The first segment of a powered middle finger needs a cover over its steel skeleton.

Datum: knuckle pin; finger along −x, palm toward +y.
- Two plates, 1.2 thick, inner faces at z=±2.05, run to the middle joint at x=−34. Back edges lie at y=−1.7, falling to −2.8; palm edges at 3.7, falling to 0.3 between x=−23 and −28. The plates end in eyes of 2.9 radius round the joint.
- Links move outside them, z=±3.3 to ±4.3, crossing from back to palm.
- Between the plates, at the middle joint, turns a lever 4 thick and 4.4 deep, with a crank pin at 4.3 radius.
- The hand's knuckle is a crowned barrel, radius 13.5, half width 9.6.
- The end segment has a hollow of 7.75 radius round the middle joint and bends from 28 to 120 degrees.
- Neighbouring fingers lie 17 mm away.
- The skeleton is already in the hand when the cover goes on.
- A bag handle presses 57.5 N near the middle joint. 120 a year.

The skeleton is in place first, so the cover is a channel that slides on from the back and is open toward the palm. Its deep, narrow slots and curved skin would need a costly mould; at 120 a year it is printed in nylon powder and painted.

A central web, 3.9 mm wide, enters between the two plates and is bonded to them. On each side, plate and link share one slot 2.65 mm wide, which leaves 0.1 mm between plate and web for adhesive. The adhesive goes on the web only, as the links run 0.05 mm from the plates' outer faces. The web passes the handle's push into the steel. The links get free space out to z=±4.6 and never touch the cover.

Near the middle joint the web is cut away for the lever and the links' eyes.

The root is hollowed to follow the knuckle barrel with a 0.5 mm gap, which opens to about 2 mm at the sides. The far end is a ball of 7.3 mm radius that sits in the end segment's hollow, so the back of the joint stays covered up to a bend of about 65 degrees. Beyond that, the room cut for the lever and the links' eyes comes out from under the end segment: at 120 degrees it leaves a hole about 9 mm wide and 7 mm long, which can nip a finger as the hand opens. This cover can't close it, as the lever and the links' eyes need that room when the finger is open. So the end segment's designer is asked for a hood 10 mm wide and 1 mm thick, which carries that segment's back on from its edge, 4 mm ahead of the joint's axis, to 4 mm past the axis. Its inside has a radius of 7.75 mm up to the axis and runs straight from there, as a lip curled in behind the ball would catch when the end segment is slid on. At 120 degrees the hood's end lies about 0.5 mm beyond the hole's edge; at 28 degrees it stands over the joint's axis, clear of this cover's rising back. The ball suits it as it is, with 0.45 mm between them. Without the hood the hole stays, so the finger isn't to be made until the end segment has it. On the palm side a wedge is taken out, or the two segments would collide at 120 degrees. At 16 mm wide, the root fits the finger spacing.

The part in FreeCAD (millimetres):

```python
"""Cover of the middle finger's first segment."""

import math
import FreeCAD as App
import Part
from FreeCAD import Vector

WHEEL_W = 4.1
RUNNING = 0.05
ANCHOR_R, ANCHOR_ANGLE, CRANK_R = 4.6, 47, 4.3
BEAM_T = 1.2
LINK_T = 1
LEVER_W = 4.4
BEAM_Z = WHEEL_W / 2  # inner faces of the two plates, here called beams; a link runs outside each
LINK_Z = BEAM_Z + BEAM_T + RUNNING
LINK_ROOM = LINK_Z + LINK_T + 0.3
KNUCKLE_R, KNUCKLE_HALF, KNUCKLE_GAP, ROOT_R = 13.5, 9.6, 0.5, 11.6
BONE, FLEX, BEND, CRANK, TRAVEL, ROOT, BALL = 34, 9.5, 67, 86, (-41, 49), 8, 7.3
FINGER_RISE = 4


def even(rows, count):
    """Rows at even steps, on curves that pass through the given ones and never overshoot them."""
    steps = [max(abs(v - u) for u, v in zip(a, b)) for a, b in zip(rows, rows[1:])]
    rates = [[(v - u) / h for u, v in zip(a, b)] for a, b, h in zip(rows, rows[1:], steps)]
    slopes = [rates[0], *([2 * p * q / (p + q) if p * q > 0 else 0 for p, q in zip(a, b)] for a, b in zip(rates, rates[1:])), rates[-1]]
    out = []
    for i in range(count):
        s, k = i * sum(steps) / (count - 1), 0
        while k < len(steps) - 1 and s > steps[k]:
            s, k = s - steps[k], k + 1
        t, h = s / steps[k], steps[k]
        out.append([(1 + 2 * t) * (1 - t) ** 2 * a + t * (1 - t) ** 2 * h * p + t * t * (3 - 2 * t) * b + t * t * (t - 1) * h * q
                    for a, b, p, q in zip(rows[k], rows[k + 1], slopes[k], slopes[k + 1])])
    return out


def closed_curve(points):
    curve = Part.BSplineCurve()
    curve.interpolate(Points=points, PeriodicFlag=True, Parameters=[float(k) for k in range(len(points) + 1)])
    return Part.Wire([curve.toShape()])


def oval(centre, u, v, count=12):
    """An oval with the half axes u and v."""
    return closed_curve([centre + u * math.cos(math.tau * k / count) + v * math.sin(math.tau * k / count) for k in range(count)])


def digit(spine, end, count=16):
    """A finger's body along a spine of rows (x, y, z, half thickness, half width); end is the depth of its dome."""
    rows, stations = even(spine, count), []
    for k, (x, y, z, thick, wide) in enumerate(rows):
        a, b = rows[max(k - 1, 0)], rows[min(k + 1, count - 1)]
        stations.append((Vector(x, y, z), Vector(b[0] - a[0], b[1] - a[1], 0).normalize(), thick, wide))

    centre, way, thick, wide = stations[-1]
    for a in (17, 34, 51, 68, 84):
        c, s = math.cos(math.radians(a)), math.sin(math.radians(a))
        stations.append((centre + way * (end * s), way, thick * c, wide * c))

    turn = math.radians(20)  # the surface's seam lies off the planes that cut it
    sections = []
    for centre, way, thick, wide in stations:
        up = Vector(way.y, -way.x, 0)
        sections.append(oval(centre, Vector(0, 0, wide * math.cos(turn)) + up * (thick * math.sin(turn)),
                             Vector(0, 0, -wide * math.sin(turn)) + up * (thick * math.cos(turn))))
    return Part.makeLoft(sections, True, False, False, 8)


def knuckle_head(grow=0.0):
    """The crowned barrel over which a finger turns."""
    turns = [math.radians(a) for a in (-90, -75, -60, -40, -20, 0, 20, 40, 60, 75, 90)]
    full = [0, 0.35, 0.59, 0.81, 0.95, 1, 0.95, 0.81, 0.59, 0.35, 0]
    points = [Vector((KNUCKLE_R + grow) * r, 0, (KNUCKLE_HALF + grow) * math.copysign(abs(math.sin(t)) ** 0.8, t)) for r, t in zip(full, turns)]
    crown = Part.BSplineCurve()
    crown.interpolate(Points=points, InitialTangent=Vector(1, 0, 0), FinalTangent=Vector(-1, 0, 0))
    profile = Part.Wire([crown.toShape(), Part.LineSegment(points[-1], points[0]).toShape()])
    return Part.Face(profile).revolve(Vector(0, 0, 0), Vector(0, 0, 1), 360)


def outline(corners):
    """A face in the XY plane from corners (x, y) or (x, y, radius)."""
    points, ends = [Vector(c[0], c[1], 0) for c in corners], []
    for k, (c, p) in enumerate(zip(corners, points)):
        if len(c) < 3:
            ends.append((p, None, p))
            continue
        u, v = (points[k - 1] - p).normalize(), (points[(k + 1) % len(points)] - p).normalize()
        half = u.getAngle(v) / 2
        reach = c[2] / math.tan(half)
        ends.append((p + u * reach, p + (u + v).normalize() * (c[2] * (1 / math.sin(half) - 1)), p + v * reach))
    edges = []
    for k, (a, mid, b) in enumerate(ends):
        following = ends[(k + 1) % len(ends)][0]
        if mid is not None:
            edges.append(Part.Arc(a, mid, b).toShape())
        if (following - b).Length > 1e-6:
            edges.append(Part.LineSegment(b, following).toShape())
    return Part.Face(Part.Wire(edges))


def slab_z(corners, z0, z1):
    return outline(corners).translated(Vector(0, 0, z0)).extrude(Vector(0, 0, z1 - z0))


def polar(radius, degrees):
    return radius * math.cos(math.radians(degrees)), radius * math.sin(math.radians(degrees))


ANCHOR = polar(ANCHOR_R, 180 + ANCHOR_ANGLE)


def link_ends():
    """The link's two pins, measured from the knuckle pin in axes fixed to the hand."""
    joint, crank = Vector(*polar(BONE, 180 - FLEX)), Vector(*polar(CRANK_R, 180 - FLEX - CRANK))
    return Vector(*ANCHOR), joint + crank


def phalanx_skin():
    rise = lambda x: -FINGER_RISE * (1 + x / BONE)
    return digit([(-4, rise(-4), 0, ROOT + 0.3, ROOT), (-BONE / 2, rise(-BONE / 2), 0, ROOT, ROOT - 0.2),
                  (3 - BONE, 0, 0, BALL, BALL), (-BONE, 0, 0, BALL, BALL)], end=BALL, count=10)


def bend_at(knuckle):
    start, end = link_ends()
    reach = Vector(*polar(BONE, 180 - FLEX - knuckle)) - start
    corner = math.acos((reach.Length ** 2 + CRANK_R ** 2 - (end - start).Length ** 2) / (2 * reach.Length * CRANK_R))
    crank = 180 - math.degrees(corner) + math.degrees(math.atan2(reach.y, -reach.x)) - FLEX - knuckle
    return BEND + crank - CRANK


def crease():
    """Half the angle left between the two segments in a fist."""
    return (180 - bend_at(TRAVEL[1])) / 2 - 0.5


# the channel-shaped shell of a first segment
joint, lip = -BONE, bend_at(TRAVEL[0]) - 1
wedge = polar(20, crease() - 4)
part = phalanx_skin()
part = part.cut([knuckle_head(KNUCKLE_GAP), Part.makeCylinder(ROOT_R, 24, Vector(0, 0, -12))])

ball = Part.makeSphere(BALL - 0.25).rotated(Vector(0, 0, 0), Vector(0, 0, 1), 200).translated(Vector(joint, 0, 0))
part = part.cut(slab_z([(joint, 0), (joint + wedge[0], wedge[1]), (joint, 20)], -10, 10).cut(ball))

rooms = []
for way in (1, -1):  # the slots of beams and links; the web between them is bonded to the beams
    rooms.append(slab_z([(0, -1.85), (-10, -1.85), (-14.5, -2.95), (joint, -2.95), (joint, 12), (0, 12)],
                        *sorted((way * (BEAM_Z - 0.1), way * (LINK_Z + 0.05)))))
    rooms.append(slab_z([(0, -7.5), (joint + 6, -1.5), (joint + 6, 12), (0, 12)],
                        *sorted((way * (LINK_Z - 0.3), way * LINK_ROOM))))
# room for the lever and the links' eyes; in a fist, the hood asked of the end segment is to cover it
rooms.append(slab_z([(joint - 3.5, -3.5, 3), (joint + 3.2, -3.5, 2), (joint + 7, -1), (joint + 7, 2), (joint + 13, 12), (joint - 10, 12), (joint - 10, 1), (joint - 3.5, 1)],
                    -LINK_ROOM, LINK_ROOM))
lever = Part.makeBox(12, 8 + LEVER_W / 2 + 0.1, 4.5, Vector(-12, -LEVER_W / 2 - 0.1, -2.25))
rooms.append(lever.rotated(Vector(0, 0, 0), Vector(0, 0, 1), -lip).translated(Vector(joint, 0, 0)))
part = part.cut(rooms[0].multiFuse(rooms[1:]).removeSplitter())

result = part
Part.show(result)
```
